Between each end of a gantry's cross beam and the carriage below it goes one of these, the same piece left and right, 120 a year. From its centre, with y across the beam, the carriage below offers M6 threads at x ±20 and ±60, y −88, and at x ±60, y 88; the left carriage also has 6 mm dowels at x ±60, y 0, while the right one must be free to settle 1 mm either way in x. The 150 mm wide beam above has nut slots at y ±48 and 6 mm dowels at y ±65, x 0. A gearbox on the carriage needs the space from y 76 outward between x −48 and 22; on the left its input end and motor also reach over everything beyond x 49 and y 94, 10.5 mm above the carriage. The joint carries 640 N down and 552 N m of twist about the vertical, in a dusty hall, and the beam must be lowered on and then screwed down from above.

Twist decides the screws. With about 1.8 kN of friction for each M6, six screws to the carriage hold 1.8 × 606 = 1,100 N m and six to the beam 1.8 × 388 = 700 N m, where 606 and 388 mm are the sums of their radii.

The carriage screws lie at y ±88, outside the 75 mm half-width of the beam, so they stay open from above. They pass through slots with 1 mm of way each side; on the right these find the true span, and on the left the dowels hold the place. The beam's screws come from below, sunk 7 mm into the 10 mm plate, and are fitted first.

Each dowel pair meets one reamed hole and one slot 6.03 mm wide that points at it, so an error in pitch cannot jam them. A notch 100 mm wide, starting at y 72, clears the gearbox, and the 10 mm plate passes 0.5 mm under its input end.

The foot is 150 × 200 mm, milled from 6061-T6 plate and anodised with the dowel fits masked.

The part in build123d (millimetres):

```python
"""Beam foot."""

from typing import NamedTuple
from build123d import *

class Module(NamedTuple):
    width: float
    length: float  # between the end plates
    height: float
    end_plate: float
    carriage: float
    travel: float  # between the limit switches
    overrun: float  # from a limit switch to its buffer
    pose: float  # the carriage's middle
    folds: int
    rail_x: float
    seat: float  # height of the rail seats
    rail: float
    block_span: float
    drive_y: float  # pinion or nut from the carriage's middle
    flag_y: float
    switch: tuple  # x and z of the switches' seat
    board: tuple  # middle of the junction board's seat
    lead: float = 0  # height of the switch lead's hole in the end plates
    bias: float = 0  # middle of the travel


BASE = Module(width=150, length=2176, height=80, end_plate=12, carriage=340, travel=1400, overrun=25, pose=-650, folds=64, rail_x=45,
              seat=36, rail=1800, block_span=260, drive_y=54, flag_y=-20, switch=(-30, 22), board=(-14, -980, 22), lead=25)
BEAM = Module(width=150, length=1984, height=90, end_plate=8, carriage=300, travel=1350, overrun=25, pose=20, folds=64, rail_x=45,
              seat=46, rail=1720, block_span=220, drive_y=-40, flag_y=40, switch=(-30, 32), board=(-14, -945, 32), lead=58, bias=5)
SLOT_X = 48
CORNER_R = 6.5
FOOT_L, FOOT_T, FOOT_NOTCH, FOOT_ROW, FOOT_PITCH = 200, 10, 100, 88, 40
FOOT_BOLT_PITCH, FOOT_DOWELS, BEAM_DOWELS, SPAN_PLAY = 55, 120, 130, 1
DOWEL_D = 6
DOWEL_PLAY, DOWEL_SLOT_BAND = 1, 0.03  # a dowel's room each way along its slot, and plus or minus on the slot's width
DOWEL_SLOT_W = DOWEL_D + DOWEL_SLOT_BAND  # never tighter than the reamed hole beside it
UP = (0, 0, 1)
DOWN = (0, 0, -1)
BOTH = (-1, 1)
THREAD_PITCH = {3: 0.5, 4: 0.7, 5: 0.8, 6: 1, 8: 1.25}
TAP_DRILL = {3: 2.5, 4: 3.3, 5: 4.2, 6: 5, 8: 6.8}
CLEARANCE = {3: 3.4, 4: 4.5, 5: 5.5, 6: 6.6, 8: 9}
COUNTERBORE = {4: 7.5, 5: 9.5, 6: 11, 8: 14}


class Holes(NamedTuple):
    """Like holes in one face: tapped, reamed or drilled, the last with a counterbore if sink is given."""
    kind: str
    d: float
    side: tuple
    points: list
    depth: float
    through: bool = True
    sink: float = 0
    sink_d: float = 0
    slot: tuple = ()  # middle of the dowel slot that goes with a reamed hole

    @property
    def pilot_depth(self):
        return self.depth if self.through or self.kind == "drill" else self.depth + (3 * THREAD_PITCH[self.d] if self.kind == "tap" else 1)

    @property
    def pilot_d(self):
        return TAP_DRILL[self.d] if self.kind == "tap" else round(self.d - 0.2, 1)


def hole_and_slot(side, points, depth, through=False):
    """Takes two dowels that stand in another piece: a reamed hole places it, and a slot that points at the hole squares it."""
    return Holes("ream", DOWEL_D, side, points[:1], depth, through, slot=points[1])


def sunk(size, side, points, depth, sink=None):
    return Holes("drill", CLEARANCE[size], side, points, depth, True, sink or size + 0.5, COUNTERBORE[size])


def drill(*groups):
    for g in groups:
        with Locations(*[Plane(p, z_dir=g.side).location for p in g.points]):
            if g.sink:
                CounterBoreHole(g.d / 2, g.sink_d / 2, g.sink, g.depth)
            else:
                Hole(g.d / 2, g.depth)
            if g.kind != "drill" and not g.through:
                Hole(g.pilot_d / 2, g.pilot_depth)
        if g.slot:
            with BuildSketch(Plane(g.slot, x_dir=Vector(g.slot) - Vector(g.points[0]), z_dir=g.side)) as slot:
                SlotCenterToCenter(2 * DOWEL_PLAY, DOWEL_SLOT_W)
            extrude(slot.sketch, -g.depth, mode=Mode.SUBTRACT)


def grid(dx, dy, z, x=0, y=0):
    """The corners of a rectangle about x, y; two points if one side is 0."""
    return sorted({(x + i * dx / 2, y + j * dy / 2, z) for i in BOTH for j in BOTH})


def row(count, pitch, middle=0):
    return [middle + (i - (count - 1) / 2) * pitch for i in range(count)]


def window(x0, x1, y0, y1, radius=0, mode=Mode.SUBTRACT):
    with Locations(((x0 + x1) / 2, (y0 + y1) / 2)):
        if radius:
            RectangleRounded(abs(x1 - x0), abs(y1 - y0), radius, mode=mode)
        else:
            Rectangle(abs(x1 - x0), abs(y1 - y0), mode=mode)


FOOT_SLOTS = sunk(6, UP, [(x, -FOOT_ROW, FOOT_T) for x in row(4, FOOT_PITCH)] + grid(3 * FOOT_PITCH, 0, FOOT_T, y=FOOT_ROW), FOOT_T)
FOOT_HOLES = {
    "dowels": hole_and_slot(UP, grid(FOOT_DOWELS, 0, FOOT_T), FOOT_T, True),
    "beam dowels": hole_and_slot(UP, grid(0, BEAM_DOWELS, FOOT_T)[::-1], FOOT_T, True),  # the slot lies away from the notch
    "beam": sunk(6, DOWN, [(x, s * SLOT_X, 0) for x in row(3, FOOT_BOLT_PITCH) for s in BOTH], FOOT_T, 7)}


def foot_outline():
    with BuildSketch() as outline:
        Rectangle(BASE.width, FOOT_L)
        window(-FOOT_NOTCH / 2, FOOT_NOTCH / 2, BEAM.width / 2 - 3, FOOT_L, CORNER_R)  # room for the gearbox
    return outline.sketch


with BuildPart() as p:
    extrude(foot_outline(), FOOT_T)
    for width, depth in ((FOOT_SLOTS.sink_d, FOOT_SLOTS.sink), (FOOT_SLOTS.d, FOOT_T)):
        with BuildSketch(Plane.XY.offset(FOOT_T)):
            with Locations(*[at[:2] for at in FOOT_SLOTS.points]):
                SlotCenterToCenter(2 * SPAN_PLAY, width)
        extrude(amount=-depth, mode=Mode.SUBTRACT)
    drill(*FOOT_HOLES.values())

result = p.part
```
